We need a bottom closure for the hollow upright of a small filling machine. The upright is 54 mm wide and 88 mm deep and moves sideways over the bench, which lies 37 mm below it.

Take the middle of the upright's lower front edge as datum, y to the rear. Its 8 mm front wall has M3 threads, 6 mm of grip, at x ±15, y 4.5. The side walls have no threads in their lower ends and reach back to y 50; behind them a thin cover ends level with the datum. Three cable connectors will be stuck on the inside of the closure, over x −19 to 11 and y 46 to 66. Parting them by hand may load it with 20 N.

The closure must come off from below, since it hides the screws that hold the upright. Splashes reach it. Yearly need: 60.

This is a lid held at one edge only, so it needs its own stiffness. I mill it from 6061-T6, 54 × 88 mm and 10 mm thick over the front 67 mm. The 20 N at the connectors acts about 52 mm behind the screws. That is 1 N m on a section 54 × 10 mm, or 1040 / (54 × 10² / 6) = 1.2 MPa.

Behind y 67 the underside slopes up to a 1 mm edge at the rear. The whole section is one side profile, so it is cut in one set-up; the countersunk screw holes take a second, from below. The top stays flat for the connector clips.

Two countersunk M3 × 16 screws go up through the 10 mm and leave 6 mm in the front wall. Their heads lie flush underneath. With them out and the connectors unclipped, the lid drops away and the upright's screws are free. It is tumbled and anodised.

The part in FreeCAD (millimetres):

```python
"""Column foot."""

import FreeCAD as App
import Part
from FreeCAD import Vector

CLEARANCE = {2.5: 2.9, 3: 3.4, 4: 4.5, 5: 5.5}
SUNK_HEAD = 2.24  # ISO 10642: head over thread
COLUMN_W = 54
COLUMN_D = 88
COLUMN_FOOT_T = 10
COLUMN_FOOT_FLAT = 67
FOOT_SCREWS = [(-15, 4.5), (15, 4.5)]


def countersunk(shape, places, size, depth):
    r = CLEARANCE[size] / 2
    head_r = SUNK_HEAD * size / 2
    for place in places:
        shape = shape.cut(Part.makeCylinder(r, depth, place))
        shape = shape.cut(Part.makeCone(head_r, r, head_r - r, place))
    return shape


outline = [(0, 0), (0, -COLUMN_FOOT_T), (COLUMN_FOOT_FLAT, -COLUMN_FOOT_T), (COLUMN_D, -1), (COLUMN_D, 0)]
points = [Vector(-COLUMN_W / 2, y, z) for y, z in outline]
foot = Part.Face(Part.makePolygon(points + points[:1])).extrude(Vector(COLUMN_W, 0, 0))
foot = countersunk(foot, [Vector(x, y, -COLUMN_FOOT_T) for x, y in FOOT_SCREWS], 3, COLUMN_FOOT_T)

result = foot
Part.show(result)
```
